In a robot joint, a disc separates the motor from the strain wave reducer and holds the front bearing of the motor's shaft. The datum is the reducer's back face.

- Reducer: a centring recess 57 mm across and 1.7 mm deep. Eight M3 screws on a 64 mm circle, from 22.5°, and two 3 mm dowels at 0° and 135° on that circle pass through into the motor's housing.
- Motor housing: bore of 50 mm, in line with the reducer.
- Bearing, 15 × 24 × 5 mm: lies from 1 to 6 mm behind the datum and must not creep toward the reducer.
- Room: a 70 mm bore around it; rotating parts from 2 mm in front of the datum; windings from 8 mm behind it.
- Up to 80 Nm passes between reducer and housing.
- We build 240 of these joints a year.

Everything here is round and must share one axis, so the shield is turned from 6061-T6 bar.

A 6 mm flange, 69.8 mm across, slips into the 70 mm bore. On its front a 56.96 mm pilot, 1.5 mm high, centres the reducer; on its back a 49.96 mm spigot of the same height centres the motor housing. They stop 0.5 mm short of the rotating parts and of the windings.

The bearing's seat is 24.02 mm, so the outer ring slips in and is bonded without being squeezed. A lip 1.5 mm wide in front of it stops it from creeping toward the reducer.

If the two dowels alone carried the torque, each would press with 80 / (2 × 0.032) = 1,250 N on 3 × 6 mm of aluminium, or 69 MPa, which 6061-T6 bears. Their holes are reamed. The eight screws have plain 3.4 mm holes, and the uneven dowel angles allow only one way of fitting.

CAD program (CadQuery, mm):

```python
"""Front shield 20."""

import cadquery as cq

CLEAR = {2.5: 2.9, 3: 3.4, 4: 4.5, 5: 5.5, 6: 6.6, 8: 9, 10: 11}

SLIP = 0.04
TIGHT = 0.02
EDGE = 0.5
CASE, PCD, STATOR = 70, 64, 50
PILOT = 1.5
SHIELD = 6
BALL_BEARING = (15, 24, 5)
BEARING_SEAT = BALL_BEARING[1] + 0.02
CASE_DOWEL = (3, 20)

r, pilot, spigot, seat = CASE / 2 - 0.1, (PCD - 7 - SLIP) / 2, (STATOR - SLIP) / 2, BEARING_SEAT / 2
profile = [
    (seat - 1.5, PILOT),
    (pilot - EDGE, PILOT),
    (pilot, PILOT - EDGE),
    (pilot, 0),
    (r, 0),
    (r, -SHIELD),
    (spigot, -SHIELD),
    (spigot, EDGE - SHIELD - PILOT),
    (spigot - EDGE, -SHIELD - PILOT),
    (seat + EDGE, -SHIELD - PILOT),
    (seat, EDGE - SHIELD - PILOT),
    (seat, BALL_BEARING[2] - SHIELD),
    (seat - 1.5, BALL_BEARING[2] - SHIELD),
]

piece = cq.Workplane("XZ").polyline(profile).close().revolve(360, (0, 0, 0), (0, 1, 0))

# case bolts and case dowels
result = (
    piece.copyWorkplane(cq.Workplane("XY"))
    .polarArray(PCD / 2, 22.5, 360, 8)
    .circle(CLEAR[3] / 2)
    .cutBlind(-(SHIELD + 1))
    .copyWorkplane(cq.Workplane("XY"))
    .polarArray(PCD / 2, 0, 135, 2)
    .circle((CASE_DOWEL[0] + TIGHT) / 2)
    .cutBlind(-(SHIELD + 2))
)
```
